Two TO-247 semiconductors in a server power supply, giving off 10 W and 4 W, are cooled by this part, which may reach 100 °C in air at 35 °C. From the middle of its length (x), the devices' mounting plane (y, away from them) and the board's top (z), their screw holes lie at x ±11, z 19; each device has a 0.3 mm insulating pad and an M3 × 10 screw through its 5 mm body. A fan blows along x from close by at the positive end. Free room runs from x −33 to 29, to y 28 and to z 35. The part stands on the board and is soldered into it by bought pins, knurled for a 2.3 mm hole, so that the devices' leads carry no load. 60,000 are needed a year.

With 14 W to shed and 65 K to do it in, the air along x suggests an extrusion with fins the same way, sawn to length. I choose 6063 aluminium, which extrudes well into thin, deep fins.

The plate is 5 mm thick and carries six fins, 20 mm deep and 1.4 mm thick, at 5 mm pitch. Over the 56 mm length they offer 6 × 2 × 20 × 56 = 13,400 mm². That asks for 14 / (0.0134 × 65) = 16 W/m²K, a modest figure for blown air. The gaps are 3.6 mm wide and 20 mm deep, which is demanding for the extrusion die.

The fins are placed so that z 19 falls in the middle of a gap. The two M3 holes can then be drilled and tapped right through the plate without touching a fin.

The section starts 2 mm above the board. A 2.3 mm hole, 6 mm deep, goes up into the plate 2.5 mm from each end for the pins.

The model, in CadQuery:

```python
"""Boost heat sink."""

import cadquery as cq

SINK_FOOT = 2
SINK_PLATE = 5
LONG_FIN = 20
FIN_T = 1.4
FIN_PITCH = 5
FIN_FIRST = 6.5
FINS = 6
DEVICE_Z = 19
PIN_IN = 2.5
PIN_D = 2.3
PIN_DEEP = 5
BOOST_SINK = (56, (-11, 11), LONG_FIN)


def sink_section(fin):
    """The plate's face lies on y = 0, the board's top on z = 0."""
    middles = [FIN_FIRST + k * FIN_PITCH for k in range(FINS)]
    tip = SINK_PLATE + fin
    fins = [corner for z in middles for corner in ((SINK_PLATE, z - FIN_T / 2), (tip, z - FIN_T / 2), (tip, z + FIN_T / 2), (SINK_PLATE, z + FIN_T / 2))]
    points = [(0, SINK_FOOT), (SINK_PLATE, SINK_FOOT), *fins[:-1], (0, fins[-1][1])]
    return cq.Workplane("YZ").polyline(points).close()


def sink_pins(sink):
    return [(side * (sink[0] / 2 - PIN_IN), SINK_PLATE / 2) for side in (-1, 1)]


sink = BOOST_SINK

length, seats, fin = sink
bar = sink_section(fin).extrude(length / 2, both=True).edges("|X").fillet(0.5)

# tapped M3
taps = (
    cq.Workplane("XZ")
    .pushPoints([(x, DEVICE_Z) for x in seats])
    .circle(3 / 2)
    .extrude(-SINK_PLATE)
)
pins = (
    cq.Workplane("XY", origin=(0, 0, SINK_FOOT))
    .pushPoints(sink_pins(sink))
    .circle(PIN_D / 2)
    .extrude(PIN_DEEP + 1)
)

result = bar.cut(taps).cut(pins)
```
